Inside a robot's wrist, a short shaft on the bend axis takes the drive for the tool's twist from a belt pulley to a mitre gear. Distances are from the gears' common apex, outwards.

- Mitre gear: bore 8 mm, from about 9.5 to 22, then a 1 mm shim. M4 set screw at 18.
- Two sealed ball bearings, 8 x 22 x 7 mm, at 23 to 30 and 40 to 47. Their inner rings are pressed on; the outer rings slide in their housing.
- Spacer, 47 to 51.
- Pulley: bore 8 mm, teeth from 51 to 61. M4 set screw at 56.

Peak torque is 0.46 N m, reversing, at up to 4,200 rpm. The gear and the pulley must come off again for service. We build 300 robots a year.

The bores of the bought parts make this an 8 mm shaft. Strength isn't the issue: 0.46 N m gives about 5 MPa of shear. It is turned from 42CrMo4, which stands up to set screws and repeated fitting.

The two bearing seats are 8.008 mm, a light press. Everything outside them is 7.98 mm, so the bearings pass freely until they reach their seats, and gear and pulley slide on and off by hand. An 11 mm collar between the seats, from 30 to 40, stops both inner rings and fixes their spacing.

Under each set screw a flat is milled, 0.5 mm deep and 7 long. The screws then drive on a face instead of by friction, and any burr stays below the bore, so the parts still come off.

The shaft runs from 9.5 to 61 mm, 51.5 in all.

The model, in build123d:

```python
"""Cross shaft."""

import math
from typing import NamedTuple
from build123d import *

STOCK = 3  # on cast faces that are machined
PITCH = {3: 0.5, 4: 0.7, 5: 0.8, 6: 1, 8: 1.25, 10: 1.5, 12: 1.5, 16: 2}  # ISO 261 coarse; M12 x 1.5 for plugs and glands
TAP_DRILL = {3: 2.5, 4: 3.3, 5: 4.2, 6: 5, 8: 6.8, 10: 8.5, 12: 10.5, 16: 14}
DRILL_POINT = 140


def way(side):
    """The unit vector of a side, such as "-X"."""
    return Vector(*((side[-1] == axis) * (-1 if side[0] == "-" else 1) for axis in "XYZ"))


def plane(axis, level):
    """The sketch plane square to an axis; its coordinates are the two other axes, in the order x, y, z."""
    return {"X": Plane.YZ.offset(level), "Y": Plane.XZ.offset(-level), "Z": Plane.XY.offset(level)}[axis[-1]]


def spot(side, level, at=(0, 0)):
    """A place on that plane, with its z toward the side."""
    return Location(Plane(plane(side, level).from_local_coords(at), x_dir=plane(side, 0).x_dir, z_dir=way(side)))


def panel(u0, u1, v0, v1, radius=0):
    """A rectangle between four limits with round corners; half its height as the radius makes it an oblong."""
    with BuildSketch(mode=Mode.PRIVATE) as sketch:
        with Locations(((u0 + u1) / 2, (v0 + v1) / 2)):
            if 2 * radius == v1 - v0:
                SlotOverall(u1 - u0, v1 - v0)
            elif radius:
                RectangleRounded(u1 - u0, v1 - v0, radius)
            else:
                Rectangle(u1 - u0, v1 - v0)
    return sketch.sketch


def outline(points, radius=0):
    """A polygon with round corners; a third number gives a corner a radius of its own."""
    flat = [tuple(p[:2]) for p in points]
    left = sum(a[0] * b[1] - a[1] * b[0] for a, b in zip(flat, flat[1:] + flat[:1])) > 0
    with BuildSketch(mode=Mode.PRIVATE) as sketch:
        Polygon(*(flat if left else flat[::-1]), align=None)
        for p in points:
            if r := p[2] if len(p) > 2 else radius:
                fillet(sketch.vertices().sort_by_distance((p[0], p[1], 0))[0], r)
    return sketch.sketch


def pad(axis, sketch, start, end, draft=0, edge=0, mode=Mode.ADD):
    """Extrudes a sketch along an axis from start to end, with draft, and rounds its far edge."""
    along = way(axis) * (1 if end > start else -1)
    face = (plane(axis, start) * sketch).face()
    with BuildPart(mode=Mode.PRIVATE) as feature:
        extrude(face if face.normal_at().dot(along) > 0 else -face, abs(end - start), taper=draft)
        if edge:
            fillet(feature.faces().sort_by(Axis((0, 0, 0), along))[-1].edges(), edge)
    add(feature.part, mode=mode)


def turned(axis, profile, at=(0, 0), mode=Mode.ADD):
    """Revolves a profile of (radius, level) points about an axis through at."""
    place = spot("+" + axis, 0, at)
    revolve(place * (Plane.XZ * outline(profile)), Axis(place.position, way(axis)), mode=mode)


def ring(axis, outer, inner, start, end, at=(0, 0), mode=Mode.ADD):
    turned(axis, [(inner / 2, start), (outer / 2, start), (outer / 2, end), (inner / 2, end)], at, mode)


class Facing(NamedTuple):
    """A plane cut over limits (u0, u1, v0, v1), by a cutter that comes from the side named."""
    name: str
    side: str
    level: float
    limits: tuple
    stock: float = STOCK


class Seat(NamedTuple):
    """A bore (size: its diameter) or pocket (width, height, corner radius). lead: the chamfer of a fit. rim: the width to clear, where the middle is open."""
    name: str
    side: str
    places: list
    size: float | tuple
    top: float
    floor: float
    lead: float = 0
    rim: float = 0


class Spigot(NamedTuple):
    """A face of diameter outer at level, milled round a spigot of diameter d that ends at top."""
    name: str
    side: str
    d: float
    outer: float
    top: float
    level: float
    lead: float = 0.8


class BackFace(NamedTuple):
    """The far side of a flange, cut down to diameter d by a disc cutter."""
    name: str
    side: str
    d: float
    outer: float
    level: float


class LeadIn(NamedTuple):
    """A cone of 30 degrees, so wide at the mouth of a bore of diameter d, through which an O-ring enters."""
    name: str
    side: str
    d: float
    level: float
    wide: float = 1.5


class Mark(NamedTuple):
    """A V groove of 90 degrees from start to end; an axis is at zero when two of them lie in line."""
    name: str
    side: str
    level: float
    start: tuple
    end: tuple
    depth: float = 1


class Holes(NamedTuple):
    """kind: "drill" or "flat" (a counterbore) of diameter d, "ream" to H7, "tap" with thread Md. Blind taps and reamed holes are drilled deeper. frame: slants them."""
    name: str
    side: str
    places: list
    d: float
    top: float
    depth: float
    kind: str = "drill"
    through: bool = False
    frame: Location = Location()

    @property
    def drill(self):
        return {"tap": TAP_DRILL.get(self.d), "ream": round(self.d - 0.2, 1)}.get(self.kind, self.d)

    @property
    def drilled(self):
        pitch = PITCH.get(self.d, 0)
        return self.depth + {"tap": 2 * pitch, "ream": 1, "drill": 0.5 * self.through}.get(self.kind, 0)


def cut_of(f):
    """What a feature takes away, at each of its places."""
    out, places = way(f.side).dot(Vector(1, 1, 1)), [Location()]
    with BuildPart(mode=Mode.PRIVATE) as cutter:
        if isinstance(f, Facing):
            pad(f.side[1], panel(*f.limits), f.level, f.level + out * (f.stock + 1))
        elif isinstance(f, BackFace):
            ring(f.side[1], f.outer + 2, f.d, f.level, f.level - out * 8)
        elif isinstance(f, Spigot):
            r, far = f.d / 2, f.outer / 2 + 2
            turned(f.side[1], [(r, f.level), (far, f.level), (far, f.top + out), (r - f.lead - 1, f.top + out), (r, f.top - out * f.lead)])
        elif isinstance(f, LeadIn):
            deep = f.level - out * (f.wide + 1) / math.tan(math.radians(30))
            turned(f.side[1], [(0, f.level + out), (f.d / 2 + f.wide, f.level + out), (f.d / 2 + f.wide, f.level), (f.d / 2 - 1, deep), (0, deep)])
        elif isinstance(f, Mark):
            start, end = (spot(f.side, f.level + out, at).position for at in (f.start, f.end))
            with BuildSketch(Plane((start + end) / 2, x_dir=end - start, z_dir=-way(f.side))):
                SlotCenterToCenter((end - start).length, 2 * (f.depth + 1))
            extrude(amount=f.depth + 0.96, taper=45)
        else:
            places = [getattr(f, "frame", Location()) * spot(f.side, f.top, at) for at in f.places]
            if isinstance(f, Holes):
                r, core = f.d / 2, f.drill / 2
                point = 0 if f.kind == "flat" else core / math.tan(math.radians(DRILL_POINT / 2))
                deeper = [(core, -f.depth), (core, -f.drilled)] if f.kind in ("tap", "ream") else []
                turned("Z", [(0, 0.5), (r, 0.5), (r, -f.depth if deeper else -f.drilled), *deeper, (0, -f.drilled - point)])
            elif isinstance(f.size, tuple):
                w, h, r = f.size
                pad("Z", panel(-w / 2, w / 2, -h / 2, h / 2, r), 0.5, -abs(f.top - f.floor))
            else:
                r, deep = f.size / 2, abs(f.top - f.floor)
                mouth = [(r + f.lead, 0.5), (r + f.lead, 0), (r, -f.lead)] if f.lead else [(r, 0.5)]
                turned("Z", [(0, 0.5), *mouth, (r, -deep), (0, -deep)])
    return [place * cutter.part for place in places]


def machine(features):
    """Cuts faces, seats, marks and holes into the piece that is being built."""
    if features:
        add([cut for f in features for cut in cut_of(f)], mode=Mode.SUBTRACT)


class Round(NamedTuple):
    """A turned piece. outside, inside: (diameter, from, to) with rising levels, diameter 0 where it is solid; grooves likewise. Edges are chamfered; nose: (level, rise, length) of the cone that leads a seal's lip on."""
    axis: str
    outside: list
    inside: list = ()
    grooves: list = ()
    edge: float = 0.5
    nose: tuple = (None, 0, 0)

    def contour(self, steps, out):
        """(radius, level) along the outside (out = 1) or the bore (out = -1)."""
        points = []
        for k, (d, start, end) in enumerate(steps):
            for level, other, inward in ((start, k - 1, 1), (end, k + 1, -1)):
                rise = out * (d - steps[other][0]) / 2 if 0 <= other < len(steps) else math.inf
                c = (rise if rise < 0.4 else min(self.edge, rise / 2)) if rise > 0 and d else 0  # a slight step is a lead-in cone
                c, along = self.nose[1:] if c and out > 0 and level == self.nose[0] else (c, 1 if rise < 0.4 else c)
                points += [(round(d / 2 - out * c, 4), level), (d / 2, level + inward * along)][::inward] if c else [(round(d / 2, 4), level)]
        return list(dict.fromkeys(points))

    def build(self):
        bore = self.inside or [(0, self.outside[0][1], self.outside[-1][2])]
        turned(self.axis, self.contour(self.outside, 1) + self.contour(bore, -1)[::-1])
        for d, start, end in self.grooves:
            ring(self.axis, d + 12, d, start, end, mode=Mode.SUBTRACT)


BELT_FLOOR = 45
TILT_WIDE = 60
TILT_BEARING = (35, 47, 7)  # 6807
FLAT = 0.5  # depth of the flats under set screws
WRIST_SHAFT = 8
TOOTH_FACE = 10
WRIST_BELT_X = 51
SMALL_BEARING = (8, 22, 7)  # 608-2RS C3, whose seals keep the grease from the belts
MITRE_FRONT = 9.5
MITRE_SCREW = 18
CARTRIDGE_NOSE = TILT_WIDE / 2 - TILT_BEARING[2]
CARTRIDGE_END = BELT_FLOOR + 2


def gear_shaft(axis, start, first, second, end):
    """Two journals from first to second with a collar between them, and a slip fit beyond each."""
    d, _, wide = SMALL_BEARING
    return Round(axis, [(d - 0.02, start, first), (d + 0.008, first, first + wide), (11, first + wide, second - wide), (d + 0.008, second - wide, second), (d - 0.02, second, end)], edge=0.3)


def shaft_flat(side, at, length):
    return Seat("flat", side, [at], (length, 14, 3) if side[1] == "Z" else (14, length, 3), WRIST_SHAFT / 2, WRIST_SHAFT / 2 - FLAT)


CROSS_SHAFT = gear_shaft("X", MITRE_FRONT, CARTRIDGE_NOSE, CARTRIDGE_END, WRIST_BELT_X + TOOTH_FACE)
CROSS_SHAFT_CUTS = [shaft_flat("+Z", (x, 0), 7) for x in (MITRE_SCREW, WRIST_BELT_X + TOOTH_FACE / 2)]
blank = CROSS_SHAFT
features = CROSS_SHAFT_CUTS

with BuildPart() as part:
    blank.build()
    machine(features)

result = part.part
```
